When a drill chuck is opened, its nut pushes forward, and this part must hold it with up to 530 N while the nut turns against it. Measured back from the front end of the body's barrel (23.5 js7, bored 13.4 mm, whole for the first 4 mm, of which a bevel at the edge takes 0.4 mm, with a 22 mm nose in front), the nut's inner face lies at 12 mm, and its collar, bored 29.6 mm, reaches forward to 8.5 mm and needs centring. The nut should have 0.2 mm of float; three jaws slide through at 15°, their backs 13.4 mm from the axis at the nut's face and closing in toward the nose, and keys of a turning sleeve come in to 15.1 mm radius. The jaws' 7 mm bores run under the whole part of the barrel and leave 0.5 mm of wall over them at its back and 1.5 mm at its front; behind it a 45° bevel leads down to a 21.5 mm neck. It is fitted from the nose, after the nut, 100,000 times a year.

Only 4 mm of whole barrel is there to hold on to, and a press fit uses nearly all of it. The seat is bored to 23.45 JS7, which on the 23.5 js7 barrel is 0.029 to 0.071 mm tight over 3.6 mm. At its loosest, on a plain tube bored 13.4 mm, it would press with about 18 MPa on 266 mm², which at a friction of 0.12 holds about 570 N. But pressing flattens the turned surfaces, and 5 µm lost that way leaves about 470 N; the jaws' bores soften the barrel and take off more. So the fit alone misses the 530 N. Grease would lower the grip further, so both seats must be wiped clean and dry before pressing.

The ring must therefore also be staked once it is pressed on: three dents midway between the jaws, 4.5 mm behind the barrel's end, push its wall in by 0.5 mm onto the bevel to the neck. Even without the fit, 530 N is 177 N for each dent, and on a 45° bevel about as much pushes it outward; to bend a 1 mm wall of C45 back out takes about 530 N (2π × 340 MPa × 1² / 4). Pulling off some of the first staked rings has still to prove this. A lip at the front stops against the barrel's end and sets the nut's 0.2 mm of float without measuring at assembly.

At the back the bore flares at 15° and clears the jaws' backs by 0.25 mm. The outside widens there to a pilot of 29.4 mm, which centres the nut's collar and stays inside the sleeve's keys. Round the seat the wall is 1 mm.

I turn it from C45 tube in one chucking, so face, pilot and seat run true to each other. At the tightest fit I expect the ring to yield slightly, which I accept.

The part in CadQuery (millimetres):

```python
"""Nut retainer. It lies with the face that the nut runs against on z = 0, and its front toward +z.

Names that end in _Z, and the z of jaw_back, are places along the chuck's axis from the body's tail face toward the nose.
"""

import math
import cadquery as cq

JAW_ANGLE = 15
APEX_Z = 71
JAW_BORE = 7
JAW_PLAY = 0.05
JAW_D = JAW_BORE - JAW_PLAY
SLOPE, COS = math.tan(math.radians(JAW_ANGLE)), math.cos(math.radians(JAW_ANGLE))
NUT_Z = 30
THREAD_L = 4.5
COLLAR_BORE = 29.6
RETAINER_WALL, RETAINER_FIT, RETAINER_PLAY, RETAINER_PILOT_L, RETAINER_LIP = 1, 0.05, 0.2, 1.5, 1
NUT_FLOAT, JAW_GAP, EDGE = 0.2, 0.25, 0.2
NUT_FACE_Z = NUT_Z + THREAD_L
BARREL_D = 23.5
BARREL_END_Z = 46.5
NOSE_D = 22


def jaw_back(z):
    """Radius of the cone that the jaws' plain backs lie on."""
    return (APEX_Z - z) * SLOPE + JAW_D / 2 / COS


def retainer_outlines():
    """Outside and bore (r, z), from the face that the nut runs against. The bore flares over the jaws, and its lip seats on the barrel's end."""
    face, pilot, seat = NUT_FACE_Z + NUT_FLOAT, (COLLAR_BORE - RETAINER_PLAY) / 2, (BARREL_D - RETAINER_FIT) / 2
    flare, lip, step = jaw_back(face) + JAW_GAP, (NOSE_D + RETAINER_PLAY) / 2, BARREL_END_Z - face
    knee, end = (flare - seat) / SLOPE, step + RETAINER_LIP
    return ([(pilot - EDGE, 0), (pilot, EDGE), (pilot, RETAINER_PILOT_L), (seat + RETAINER_WALL, knee), (seat + RETAINER_WALL, end)],
            [(flare, 0), (seat, knee), (seat, step), (lip, step), (lip, end)])


outside, bore = retainer_outlines()
result = (
    cq.Workplane("XZ")
    .polyline([*outside, *reversed(bore)])
    .close()
    .revolve(360, (0, 0), (0, 1))
)
```
